- End piece of a thin link in a needle-aiming parallel robot: the half of a ball joint that swings. 600 a year.
- Datum: the ball's centre, with the link along x and the pivot screw along z.
- Ball: 9.02 mm over its hard plating, an electroless nickel that carries PTFE for dry running; 6 wide between flats. It goes in from the inner side.
- A closing ring, 10.96 across and 1.55 thick, holds the inner half of the seat. It is pressed lightly onto the ball and bonded; it must not reach its shoulder first.
- Link tube: bore 4.7, starting at x = 12.3.
- Beside the ball stands a 5 mm spacer. The eye turns freely about z and tilts 21° sideways.
- Load: 50 N along the link, both ways.
- Runs dry, with no play at first. X-rays should pass.

This is half a ball seat with a stem. I mill it from PPSU, which X-rays pass and which runs dry on the plated ball.

The eye is 3.5 thick, so its mouth can be 8.4 wide and still overlap the ball by 0.3 all round. It then tilts about 34° before it meets the spacer. At 5 mm thick the mouth would shrink to about 7.5, and the tilt to some 22°.

The seat is cut to 9.1 about a centre 0.11 from the ball's, toward the inner face, so the ball bears beside the mouth and never jams at its equator. From the inner face an 11 mm recess goes to mid-thickness. The ring settles on the ball 0.2 short of that shoulder, which takes up scatter.

Outside, 16.6 leaves 2.8 round the recess; 50 N over about 23 mm² is some 2 MPa. The stem, 4.6 across with two flats and 9 long, is bonded into the tube at 0.7 MPa.

The part in CadQuery (millimetres):

```python
"""Link eye. +z is its outer face."""

import math
import cadquery as cq

PLAY = 0.1
EYE_D, EYE_T, EYE_NECK, EYE_NECK_W = 16.6, 3.5, 12.3, 6.4
SPIGOT_D, SPIGOT_L = 4.7, 9
BALL_D = 9
RACE_D, MOUTH_D = 11, 8.4               # the eye's outer half is cut to the ball; a half race of the same plastic closes its inner face
RACE_SEAT_D, RACE_SHIFT = BALL_D + PLAY, 0.11       # each half of the seat is wider than the plated ball, and its centre lies past the ball's, so that it bears beside the mouth


def polar(r, turn):
    return r * math.cos(math.radians(turn)), r * math.sin(math.radians(turn))


def make_eye(d, thickness, neck, spigot_l):
    """A flat eye before its seat is cut; neck is the corner of its shoulder, and its spigot runs along +x."""
    r = d / 2
    touch = math.degrees(math.atan2(neck[1], neck[0]) + math.acos(r / math.hypot(*neck)))
    eye = (
        cq.Workplane("XY")
        .polyline([polar(r, -touch), (neck[0], -neck[1]), neck, polar(r, touch)])
        .threePointArc((-r, 0), polar(r, -touch))
        .close()
        .extrude(thickness / 2, both=True)
    )
    spigot = (
        cq.Workplane("YZ", origin=(neck[0], 0, 0))
        .circle((SPIGOT_D - PLAY) / 2)
        .extrude(spigot_l)
        .intersect(cq.Workplane("XY").box(3 * (neck[0] + spigot_l), SPIGOT_D, thickness))
    )
    return eye.union(spigot)


LINK_EYE = dict(d=EYE_D, thickness=EYE_T, neck=(EYE_NECK, EYE_NECK_W / 2), spigot_l=SPIGOT_L)

body = make_eye(**LINK_EYE)
seat = cq.Workplane("XY").sphere(RACE_SEAT_D / 2).translate((0, 0, -RACE_SHIFT))
mouth = cq.Workplane("XY").circle(MOUTH_D / 2).extrude(EYE_T, both=True)
race = cq.Workplane("XY").circle(RACE_D / 2).extrude(-EYE_T)

result = body.cut(seat).cut(mouth).cut(race)
```
